A router's vacuum manifold is a square steel tube, 100 x 100 mm outside with a 4 mm wall and 8 mm outer corner radii. Its front end must be closed, except for the way in from the pump. The pump's hose goes on a steel stub, 60 mm outside and 54 mm inside, which stands square on the middle of that end.

The joint must be airtight and must not narrow the flow. Design for full vacuum, 0.1 MPa, though the pump draws less. The manifold lies inside the machine's bed, in dusty air, and 120 are built a year.

This is a lid with a hole, so I make it a flat plate, laser-cut from 4 mm S235. Matching the tube's wall lets both sides of the weld heat alike. The outline repeats the tube's, 100 x 100 mm with 8 mm corners, so the weld runs round a flush edge.

The hole could be 60 mm, with the stub pushed through, or 54 mm, with the stub standing on the face. I choose 54. The bore then runs on without a step, the stub has a 3 mm ring to stand on, and one fillet weld outside seals it.

At full vacuum the plate is pressed in by at most 0.1 x 100² = 1,000 N, spread over some 400 mm of weld. That is little for 4 mm steel. It is powder-coated with the manifold.

The model, in build123d:

```python
"""Manifold inlet."""

from build123d import *

TIE_BOX = (100, 100, 4)
STUB_D = 60
ABOVE = (Align.CENTER, Align.CENTER, Align.MIN)
CUT = Mode.SUBTRACT


def rod(d, z0, z1, points=((0, 0),), mode=Mode.ADD, on=Plane.XY):
    with Locations(*[on.location * Pos(x, y, z0) for x, y in points]):
        Cylinder(d / 2, z1 - z0, align=ABOVE, mode=mode)


def bore(d, z0, z1, points=((0, 0),), on=Plane.XY):
    rod(d, z0, z1, points, CUT, on)


def flat(w, h, t, r=2):
    """A plate with round corners, on z = 0."""
    with BuildSketch() as outline:
        RectangleRounded(w, h, r)
    extrude(outline.sketch, t)


with BuildPart() as cap:
    flat(*TIE_BOX[:2], TIE_BOX[2], 2 * TIE_BOX[2])
    bore(STUB_D - 6, 0, TIE_BOX[2])

result = cap.part
```
